- Job: close the rear of a servo motor, hold the shaft's floating ball bearing and carry the encoder's spring.
- Measure from the joint with the frame, Z to the rear, Y up.
- Frame: bore 119, sealed by 2 mm cord. Four M6 bolts arrive from the front at (56.5, 34) and its quarter turns, and end at Z 11.
- Bearing: 47 across, 14 wide, front face at Z -4.5. A wave washer behind it needs 2.5 and presses with 130 N. Radial load about 120 N.
- Encoder: a sleeve 30 across reaches forward to Z 13.5, and its body starts at Z 16.5. It floats by 0.3 and mustn't touch. Its flat spring lies at Z 22.5 on two M4 points, radius 44, at 45° and 225°.
- Cover: a gasket joint at Z 12, a centring bore 123 across and 3.2 deep, M4 screws at (59, -34) and its quarter turns.
- One 3 mm dowel at (25, -61) lines up frame, bracket and cover.
- Outline, as on frame and cover: a tube 129 across with four arms, 79 wide and 130 over their ends. The raised band on top of the cover, 41 wide and up to Y 69.5, runs on over the bracket.
- Coolant splash; 6,000 a year.

Bearing and frame must share one axis, so the spigot and the 47 seat are turned in one chucking. The blank is an A380 die casting, with its arms cored from behind and eight ribs between seat and spigot.

- The seat is 16.5 deep, for 14 of bearing and 2.5 of washer, with a 3.5 wall behind it.
- A 35 hole in that wall leaves 2.5 all round the encoder's sleeve.
- The M6 threads go through the 12 mm joint plate, so the bolts engage over 11, nearly twice their diameter, as aluminium needs. These holes lie outside the cord and open into the cover's room, so the bolts must go in with a locking sealant, which shuts the threads to coolant.
- A turned step, 122.94 across and 3.5 high, centres the cover. With the gasket at 0.8 it stops 0.5 short of the bottom of the cover's bore, so the gasket takes the clamping.
- Two bosses rise 7 from the back to Z 22.5 and are faced together, because the spring must lie flat. Their M4 holes are 11 deep.

The model, in CadQuery:

```python
"""Rear bracket."""

from math import cos, degrees, radians, sin, tan
import cadquery as cq

SQUARE = 130
HALF = SQUARE / 2
ARM, TUBE_R = 79, 64.5  # the body's section: a tube with four arms
ROOT_R, TIP_R = 2, 0.8
DRAFT, CORE_DRAFT, STOCK = 1, 2, 0.5  # die castings: outside, inside, and metal left for machining
LEAD_IN, CAST_R = 0.5, 0.5
FRAME_REAR = 211
BRACKET_REAR = 223
TIE_AT = (56.5, 34)
TIE_D = 6
COVER_SCREW_AT = (59, -34)
DOWEL_AT = (25, -61)
DOWEL_D = 3
SPIGOT_L, SPIGOT_WALL, SPIGOT_PLAY = 8, 4, 0.06
GROOVE_FROM = 2.5
GROOVE_W = 2.8
GROOVE_DEPTH = 1.5
RIB = 3
FLANGE_CORNERS = 166
REAR_SEAT = 119
BRACKET_T = BRACKET_REAR - FRAME_REAR
STEP_D, STEP_H, BACK_WALL = 123, 3.5, 3.5
REAR_BEARING, WAVE_ROOM = (20, 47, 14), 2.5  # 6204 and its wave washer
BRACKET_BACK = BRACKET_T + STEP_H
REAR_SEAT_FLOOR = BRACKET_BACK - BACK_WALL
REAR_SEAT_MOUTH = REAR_SEAT_FLOOR - WAVE_ROOM - REAR_BEARING[2]
ENCODER_HOLE = 35
BOSS_CIRCLE_R, MOUNT_ANGLES, MOUNT_H, MOUNT_TAP_DEPTH = 44, (45, 225), 7, 11  # two bosses carry the encoder's plate spring
MOUNT_TOP = BRACKET_BACK + MOUNT_H
PAD_W = 41
PAD_TOP = HALF + 4.5


def turned(point, angle):
    """A point of the XY plane, turned about Z."""
    c, s = cos(radians(angle)), sin(radians(angle))
    return point[0] * c - point[1] * s, point[0] * s + point[1] * c


def polar(r, angle):
    return turned((r, 0), angle)


def pinwheel(point):
    return [turned(point, 90 * k) for k in range(4)]


def lean(height, angle=CORE_DRAFT):
    return height * tan(radians(angle))


def outline(points):
    """A sketch from corners (u, v), or (u, v, radius) where they are rounded."""
    corners = [p[:2] for p in points]
    sketch = cq.Sketch().polygon([*corners, corners[0]])
    for u, v, *radius in points:
        if radius:
            sketch = sketch.vertices(cq.NearestToPointSelector((u, v, 0))).fillet(radius[0]).reset()
    return sketch


def section(points):
    """Half a section for a revolve about Z, from corners (r, z)."""
    return cq.Workplane("XZ").placeSketch(outline(points))


def cross():
    """The body's section."""
    tips = ">X or <X or >Y or <Y"
    return (
        cq.Sketch()
        .circle(TUBE_R)
        .rect(2 * HALF, ARM)
        .rect(ARM, 2 * HALF)
        .clean()
        .vertices(f"not({tips})")
        .fillet(ROOT_R)
        .reset()
        .vertices(tips)
        .fillet(TIP_R)
        .reset()
    )


def pins(points, d, z0, z1, draft=CORE_DRAFT):
    """Drafted rounds, d across at z0 and narrowing toward z1."""
    r = d / 2
    pin = section([(0, z0), (r, z0), (r - lean(abs(z1 - z0), draft), z1), (0, z1)]).revolve().val()
    return cq.Workplane("XY").pushPoints(points).eachpoint(lambda loc: pin.moved(loc))


def inside_corners(part):
    """The sharp hollow edges of a casting, which its die must have rounded."""
    solid, hollow = part.solids().val(), []
    for edge in solid.Edges():
        faces, middle = edge.ancestors(solid, "Face").Faces(), edge.positionAt(0.5)
        first, second = faces[0].normalAt(middle).normalized(), faces[-1].normalAt(middle).normalized()
        if degrees(first.getAngle(second)) > 30 and solid.isInside(middle + (first - second).normalized() * 0.05):
            hollow.append(edge)
    return hollow


def spigot_contour(d, face, way):
    """A bracket's spigot from its chamfered end to the joint face; way is the direction in which it stands."""
    r, end = (d - SPIGOT_PLAY) / 2, face + way * SPIGOT_L
    return [(r - 2 * LEAD_IN, end + way * LEAD_IN), (r, end - way * LEAD_IN), (r, face)]


def cord_groove(d, face, way):
    """Root diameter and the two flanks of a spigot's O-ring groove."""
    return d - 2 * GROOVE_DEPTH, face + way * GROOVE_FROM, face + way * (GROOVE_FROM + GROOVE_W)


def groove_section(root, z0, z1):
    return section([(root / 2, z0), (root / 2 + 3, z0), (root / 2 + 3, z1), (root / 2, z1)])


TIE_POINTS, COVER_SCREW_POINTS = pinwheel(TIE_AT), pinwheel(COVER_SCREW_AT)
SPRING_MOUNT_POINTS = [polar(BOSS_CIRCLE_R, a) for a in MOUNT_ANGLES]
OUTSIDE = FLANGE_CORNERS / 2 + 2  # a radius clear of every corner
REAR_SPIGOT_CONTOUR = spigot_contour(REAR_SEAT, 0, -1) + [(OUTSIDE, 0)]
REAR_SEAT_CONTOUR = [(REAR_BEARING[1] / 2 + 2 * LEAD_IN, REAR_SEAT_MOUTH - LEAD_IN), (REAR_BEARING[1] / 2, REAR_SEAT_MOUTH + LEAD_IN), (REAR_BEARING[1] / 2, REAR_SEAT_FLOOR),
                     (ENCODER_HOLE / 2, REAR_SEAT_FLOOR), (ENCODER_HOLE / 2, BRACKET_BACK + 1)]
STEP_CONTOUR = [((STEP_D - SPIGOT_PLAY) / 2 - 2 * LEAD_IN, BRACKET_BACK + LEAD_IN), ((STEP_D - SPIGOT_PLAY) / 2, BRACKET_BACK - LEAD_IN), ((STEP_D - SPIGOT_PLAY) / 2, BRACKET_T), (OUTSIDE, BRACKET_T)]


def pad_profile(top):
    """The raised band on top of rear bracket and cover, at the parting of their dies."""
    return outline([(-PAD_W / 2, HALF - 2), (PAD_W / 2, HALF - 2), (PAD_W / 2, top, 1), (-PAD_W / 2, top, 1)])


def rear_casting():
    """The rear bracket as it leaves the die, which parts at the joint with the frame."""
    wall_r, seat_r, floor = REAR_SEAT / 2 - SPIGOT_WALL, REAR_BEARING[1] / 2, REAR_SEAT_FLOOR - STOCK
    hole_r, back, step_r = ENCODER_HOLE / 2 - STOCK, BRACKET_BACK, STEP_D / 2 + STOCK

    joint = cq.Workplane("XY", origin=(0, 0, -STOCK))
    body = joint.placeSketch(cross()).extrude(BRACKET_T + 2 * STOCK, combine=False, taper=DRAFT)
    pad = joint.placeSketch(pad_profile(PAD_TOP)).extrude(BRACKET_T + 2 * STOCK, combine=False, taper=DRAFT)
    shell = section([
        (hole_r - 0.2, floor), (seat_r - STOCK - 0.3, floor, 0.8), (seat_r - STOCK + 0.2, REAR_SEAT_MOUTH), (seat_r + 4, REAR_SEAT_MOUTH), (seat_r + 4.6, floor, 2),
        (wall_r - 0.3, floor, 2), (wall_r + 0.4, -SPIGOT_L), (REAR_SEAT / 2 + STOCK - 0.2, -SPIGOT_L), (REAR_SEAT / 2 + STOCK, -STOCK, 0.6),
        (step_r, -STOCK), (step_r, BRACKET_T + STOCK), (step_r - 0.2, back), (hole_r, back)]).revolve()
    rib_l, rib_w, rib_h = wall_r - seat_r - 1, RIB + 0.4, floor - 1
    rib = (
        cq.Workplane("XY", origin=(0, 0, floor + 1))
        .rect(rib_l, rib_w)
        .workplane(offset=-rib_h)
        .rect(rib_l - 2 * lean(rib_h), rib_w - 2 * lean(rib_h))
        .loft(combine=False)
        .val()
    )
    ribs = cq.Workplane("XY").polarArray((seat_r + 2 + wall_r + 1) / 2, 0, 360, 8).eachpoint(lambda loc: rib.moved(loc))
    body = body.union(pad).cut(cq.Workplane("XY").cylinder(4 * back, wall_r + 2)).union(shell).union(ribs)

    body = (
        body.union(pins(SPRING_MOUNT_POINTS, 9, floor + 1, floor - RIB))
        .union(pins(SPRING_MOUNT_POINTS, 9.5, back - 1, MOUNT_TOP + STOCK))
        .cut(pins(SPRING_MOUNT_POINTS, 3, MOUNT_TOP + STOCK, back - 1.5, 1.5))
    )

    for angle, reach in ((0, 28), (90, 28), (180, 28), (270, DOWEL_AT[0] - 4.5)):  # the arms are cored from behind
        pocket = (
            outline([(0, -28), (HALF - 2.7, -28), (HALF - 2.7, reach), (0, reach)])
            .circle(wall_r + RIB - 0.5, mode="s")
            .clean()
            .vertices()
            .fillet(1.5)
            .reset()
        )
        core = cq.Workplane("XY", origin=(0, 0, back)).placeSketch(pocket).extrude(RIB - back, combine=False, taper=CORE_DRAFT)
        body = body.cut(core.rotate((0, 0, 0), (0, 0, 1), angle))

    core_points = [*pinwheel((51.3, -33.5)), *pinwheel((49.3, 35.4)), (DOWEL_AT[0], 5.7 + DOWEL_AT[1])]
    body = (
        body.cut(pins(core_points, 4.6, back, RIB))
        .cut(pins(TIE_POINTS, TIE_D - 1.5, BRACKET_T + STOCK, 1.5))  # cored leads for the drills
        .cut(pins(COVER_SCREW_POINTS, 3, BRACKET_T + STOCK, 3.5, 1.5))
    )

    edges = [edge for edge in inside_corners(body) if edge.positionAt(0.5).z < BRACKET_T or edge.positionAt(0.5).z >= back - 1.5]  # the step's root is turned
    return body.newObject(edges).fillet(CAST_R)


result = (
    rear_casting()
    .cut(section(REAR_SPIGOT_CONTOUR + [(OUTSIDE, REAR_SPIGOT_CONTOUR[0][1])]).revolve())
    .cut(groove_section(*cord_groove(REAR_SEAT, 0, -1)).revolve())
    .cut(section(REAR_SEAT_CONTOUR + [(0, REAR_SEAT_CONTOUR[-1][1]), (0, REAR_SEAT_CONTOUR[0][1])]).revolve())
    .cut(section(STEP_CONTOUR + [(OUTSIDE, STEP_CONTOUR[0][1])]).revolve())
    .cut(cq.Workplane("XY", origin=(0, 0, MOUNT_TOP)).rect(SQUARE, SQUARE).extrude(2 * STOCK))
    .copyWorkplane(cq.Workplane("XY", origin=(0, 0, MOUNT_TOP)))
    .pushPoints(TIE_POINTS)
    .hole(TIE_D)
    .pushPoints(COVER_SCREW_POINTS)
    .hole(4)  # M4
    .pushPoints(SPRING_MOUNT_POINTS)
    .hole(4, MOUNT_TAP_DEPTH)
    .pushPoints([DOWEL_AT])
    .hole(DOWEL_D)
)
```
